At each end of a motor winding, the coils' end turns form two concentric tiers. Where coils of the two tiers pass each other, they belong to different phases. This part insulates one tier from the other.

- Inner tier: reaches out to radius 47.5 mm. Outer tier: begins at radius 48.9 mm.
- Both tiers are 9.5 mm high along the axis, with edges rounded at 3 mm. Lacing cord crosses the space between them just above and below that height.
- At one end of the motor, a 2.2 mm lead passes outward from the inner tier at mid-height. The same part should serve both ends.
- At both ends, neighbouring coils of the outer tier stand 8 mm apart at mid-height, and over 4 mm apart at their closest. The lead leaves through one of these spaces.
- It is slipped in along the axis after winding, then varnished.
- 220 V between phases, up to 130 °C.
- Quantity: 12,000 a year.

Only 1.4 mm lies between the tiers, so a strip of 0.25 mm PET film, cut on a steel-rule die and rolled hot into an open ring, is enough. Its outside radius is 48.9 mm. It lies against the outer tier and leaves the rest of the gap for uneven wires.

The strip is 9 mm wide. The rounded tiers come closest over only their middle 3.5 mm, so the film laps that zone by 2.75 mm on each side and still stays inside the lacing.

I leave the ring open by 4 mm. The 2.2 mm lead goes through that gap, which needs no separate hole, and the open ring can be squeezed a little as it is slipped in. At the other end the gap does no work, but one blank then serves both. At either end the ring must be turned until its gap faces a space between two outer coils: set where coils cross, it would leave two phases without film over 4 mm.

CAD program (CadQuery, mm):

```python
"""Phase separator."""

import cadquery as cq

FILM_T = 0.25
VARNISH = 0.02
TIER_OUTER = 52.3
BUNDLE_W = 6.8
SEPARATOR_H, SEPARATOR_GAP = 9, 4  # the V lead passes through the gap
SEPARATOR_R = TIER_OUTER - BUNDLE_W / 2 - VARNISH

strip = (
    cq.Workplane("XY", origin=(0, 0, -SEPARATOR_H / 2))
    .circle(SEPARATOR_R)
    .circle(SEPARATOR_R - FILM_T)
    .extrude(SEPARATOR_H)
)
gap = cq.Workplane("XY").box(2, SEPARATOR_GAP, 2 * SEPARATOR_H).translate((SEPARATOR_R, 0, 0))

result = strip.cut(gap)
```
